Your part is the cheek plate at the elbow end of a drone's folding forearm. One lies above and one below a box spar, on both wings: 20 a year.

Measure from the elbow pin, along the forearm. The spar is 6 mm wide and 10 mm high, starts at 3.5 mm and runs on past 150 mm; a 2 mm cross pin goes through it at 90 mm. At 0 sits an aluminium sleeve with a 5.5 mm spigot, and at -18 mm another with a 3.4 mm spigot. Both are glued into your plate.

A rod pulls at the -18 mm point with up to 110 N, and swings the forearm about the elbow at every wing beat, 4.5 times a second in level flight. It lies 1.1 mm below the spar's middle, and the two plates' middles are 11.5 mm apart, so the lower plate takes 66 N and the upper one 44 N. The elbow itself carries 200 N a plate. Bearing flanges begin 1.8 mm outside the spar's upper and lower faces.

The plate is a lever: in the lower one, 66 N at 18 mm must turn into a moment in the spar. At the elbow hole that is 1190 N mm. With 6.5 mm radius there, a 5.6 mm hole and 1.5 mm thickness, the stress is 1190 / 38.9 = 31 MPa. The elbow's 200 N adds up to 200 / (7.4 x 1.5) = 18 MPa beside the hole, which makes 49 MPa. Phenolic laminate, with a tensile strength of about 80 MPa, takes that once, is light, and glues well to the spar. But the load comes back at every beat, and over a million beats, 62 hours of flight, this laminate stands only about 30 MPa. As drawn, the plate can crack at the elbow hole. It must be cut from glass-epoxy laminate instead, in the same shape and thickness: of its 300 MPa or so, about a quarter is left after a million beats, and 75 MPa is enough. It glues as well, and adds less than 1 g a plate. A thickness of 1.5 mm also stays inside the 1.8 mm available.

From the elbow the outline tapers to the spar's own 6 mm width and ends at 100 mm. This gives a long glue joint, which spreads the load, and the cross pin at 90 mm backs it up near its end. Toward the rod, the end has 3.8 mm radius round a 3.5 mm hole.

The spigot holes leave 0.05 mm a side for glue. The plate is routed and symmetric about its length, so one shape serves all four places.

CAD program (build123d, mm):

```python
"""Forearm flange. Glued and pinned on the spar, above and below: one half of the elbow's knuckle and of the heel."""

from math import acos, atan2, cos, degrees, dist, radians, sin
from build123d import *

def polar(length, angle, start=(0, 0)):
    return (start[0] + length * cos(radians(angle)), start[1] + length * sin(radians(angle)))


def heading(a, b):
    return degrees(atan2(b[1] - a[1], b[0] - a[0]))


THIN = 1.5
GLUE = 0.05  # a side, in slots and sockets
PIN = 2  # the cross pin through the spar
SEAT = 0.02
LEAD_IN = 0.3
HEEL = 18
SPAR = (6, 10, 1)
FLANGE_END = 100
SPAR_PIN = 90
ELBOW_EYE = 6.5
SPOOL, SPACER_SIZES = (7, 5.5, 1.7), (4.5, 3.4, THIN)  # at the elbow and at the links' pins: outside, spigot, its length


def figure(runs):
    """A face from its runs of outline in turn: two points are a line, three an arc."""
    edges = [Edge.make_line(*run) if len(run) == 2 else Edge.make_three_point_arc(*run) for run in runs if dist(run[0], run[-1]) > 1e-6]
    face = Face(Wire(edges))
    return Sketch([face if face.normal_at().Z > 0 else -face])


def lever(a, ra, b, rb):
    """Two circles and the tangents between them."""
    way, lean = heading(a, b), degrees(acos((ra - rb) / dist(a, b)))
    heel = [polar(ra, way + lean, a), polar(-ra, way, a), polar(ra, way - lean, a)]
    toe = [polar(rb, way + s * lean, b) for s in (-1, 0, 1)]
    return figure([heel, [heel[2], toe[0]], toe, [toe[2], heel[0]]])


def holes(d, *centres):
    with Locations(*centres):
        Circle(d / 2, mode=Mode.SUBTRACT)


def lead_in(d, mouth, way):
    with Locations(Plane(mouth, z_dir=way)):
        Cone(d / 2 + LEAD_IN, d / 2 - LEAD_IN, 2 * LEAD_IN, align=(Align.CENTER, Align.CENTER, Align.MIN), mode=Mode.SUBTRACT)


def plate(sketch, thickness, *seats, faces=(1,), tight=SEAT):
    """A flat piece, centred on z = 0, so that turned over it serves the other side. Its bearings go in from those faces."""
    with BuildPart() as piece:
        extrude(sketch.sketch, thickness / 2, both=True)
        for kind, centre in seats:
            drill(kind[1] - tight, (*centre, -thickness), (0, 0, 1), 2 * thickness)
            for face in faces:
                lead_in(kind[1] - tight, (*centre, face * thickness / 2), (0, 0, -face))
    return piece.part


def barrel(d, start, way, length, mode=Mode.ADD):
    with Locations(Plane(start, z_dir=way)):
        Cylinder(d / 2, length, align=(Align.CENTER, Align.CENTER, Align.MIN), mode=mode)


def drill(d, start, way, depth, point=False):
    barrel(d, start, way, depth, Mode.SUBTRACT)
    if point:
        with Locations(Plane(Vector(start) + Vector(way) * depth, z_dir=way)):
            Cone(d / 2, 0, 0.3 * d, align=(Align.CENTER, Align.CENTER, Align.MIN), mode=Mode.SUBTRACT)


with BuildSketch() as sketch:
    add(lever((-HEEL, 0), 3.8, (0, 0), ELBOW_EYE))
    add(lever((0, 0), ELBOW_EYE, (FLANGE_END - SPAR[0] / 2, 0), SPAR[0] / 2))
    holes(SPOOL[1] + 2 * GLUE, (0, 0))
    holes(SPACER_SIZES[1] + 2 * GLUE, (-HEEL, 0))
    holes(PIN, (SPAR_PIN, 0))

result = plate(sketch, THIN)
```
